On the belly of a toy robot, a small silver shield covers a flat pad. The datum is a 2.6 mm hole through the pad, where the wall is about 2.5 mm thick. The pad reaches 5.8 mm above the hole and 9.2 mm below it. It is 9.2 mm wide at the top, 12.4 mm wide at 2.5 mm above the hole, and 5.2 mm wide at the bottom. The shield should follow that outline without overhanging it, and stay on when picked at. Nothing loads it. The line needs 100,000 a year.

The pad sets the outline: a six-sided shield 14.1 mm high and 11.4 mm wide, which leaves roughly half a millimetre of pad visible all round. That margin hides small errors of placing.

It is ABS, injection moulded and sprayed silver. The body is 2.2 mm thick, and its sides lean in 6°, which releases it from the mould and catches the light. A recess 1 mm deep leaves a floor of 1.2 mm inside a raised rim, so the piece looks like a frame and the body has no heavy section. The recess walls slope 15°, so spray reaches the corners.

One peg, 2.5 mm across and 2.6 mm long, fits the hole and sets the position. A single round peg does not stop the shield from turning. The assembler lines it up with the pad, and glue holds it there.

The peg is cored from its end. Solid, it would be over twice as thick as the 1.2 mm floor in front of it, and likely to leave a sink mark in the middle of the silver face. The hole is 2.6 mm deep and 1.3 mm across at the floor, which leaves the peg a wall of 0.6 mm there, half the floor's. It widens toward its mouth by 1° a side, so that the mould's core pin draws out.

The part in FreeCAD (millimetres):

```python
"""Belly trim."""

import math
import FreeCAD as App
import Part
from FreeCAD import Vector

Y = Vector(0, 1, 0)


def whole(half):
    """An outline from its half at u >= 0."""
    return half + [(-u, v) for u, v in half[::-1] if u]


def grown(outline, by):
    """An outline moved outward."""
    turn = math.copysign(1, sum(a[0] * b[1] - a[1] * b[0] for a, b in zip(outline, outline[1:] + outline[:1])))
    out = []
    for k, p in enumerate(outline):
        normals = [Vector(b[1] - a[1], a[0] - b[0], 0).normalize() * turn for a, b in ((outline[k - 1], p), (p, outline[(k + 1) % len(outline)]))]
        step = (normals[0] + normals[1]) * (by / (1 + normals[0].dot(normals[1])))
        out.append((p[0] + step.x, p[1] + step.y))
    return out


def prism(outline, h0, h1, draft):
    """An outline in x, z, drawn from h0 to h1 along -Y, and growing by its draft as it goes."""
    def wire(h, by):
        points = [Vector(u, -h, v) for u, v in grown(outline, by)]
        return Part.makePolygon(points + points[:1])
    return Part.makeLoft([wire(h0, 0), wire(h1, abs(h1 - h0) * math.tan(math.radians(draft)))], True, True)


outline = whole([(2.2, -8.8), (5.7, 2.5), (4.2, 5.3)])
trim = prism(outline, 0, 2.2, -6)
trim = trim.cut(prism(grown(outline, -1.7), 1.2, 3, 15))
trim = trim.fuse(Part.makeCylinder(2.5 / 2, 2.6, Vector(0, 0, 0), Y)).removeSplitter()
core = Part.makeCone(1.3 / 2, 1.3 / 2 + 3 * math.tan(math.radians(1)), 3, Vector(0, 0, 0), Y)
trim = trim.cut(core)  # cores the peg, against a sink mark in the face

result = trim
Part.show(result)
```
